Three batteries, each 77 x 181 x 167 mm high and 5.8 kg, stand side by side on the 2 mm steel floor of a mower's control box and must not slide when it crosses a 40 degree bank. A clamp bar over their tops, on two 6 mm rods 129 mm to each side of the middle battery's centre, already holds them down, and the box leaves 222 mm from front to back. Sideways they push with 110 N, or 330 with jolts; the box is dry apart from some damp, and 300 are built a year.

The clamp deals with lifting, so only the feet need a fence. A shallow tray does that, laser-cut from 2 mm DC01 with four sides folded up 30 mm, and welded to the floor.

Inside it measures 232.2 x 181.8 mm, which leaves about 1 mm each way: enough to lower the batteries in, too little for them to gather speed. Outside it is 236 mm long and clears the clamp's rods by 8 mm at each end.

With 330 N at half height, the shorter wall, 166 mm long, bends at its fold with 5 N m, or 45 MPa. The sides stop short of the corners, so there is nothing to weld there and damp can run out.

CAD program (CadQuery, mm):

```python
"""Battery tray."""

import cadquery as cq

BOX_T = 2
BATTERY = (77, 181, 167)
TRAY_H = 30


def folded(plane, half, height, t, r):
    """Section of a folded sheet: a U of the given half width, r is the inside radius."""
    outer = r + t
    return (
        cq.Workplane(plane)
        .moveTo(-half, height)
        .vLineTo(outer)
        .tangentArcPoint((outer, -outer))
        .hLineTo(half - outer)
        .tangentArcPoint((outer, outer))
        .vLineTo(height)
        .hLine(-t)
        .vLineTo(outer)
        .tangentArcPoint((-r, -r))
        .hLineTo(-half + outer)
        .tangentArcPoint((-r, r))
        .vLineTo(height)
        .close()
    )


x, y = 1.5 * BATTERY[0] + 0.6 + BOX_T, BATTERY[1] / 2 + 0.4 + BOX_T
tray = cq.Workplane("XY").box(2 * x - 4 * BOX_T, 2 * y - 4 * BOX_T, BOX_T, centered=(True, True, False))
for plane, half, across in (("XZ", x, y), ("YZ", y, x)):
    tray = tray.union(folded(plane, half, TRAY_H, BOX_T, BOX_T).extrude(across - 10, both=True))

result = tray
```
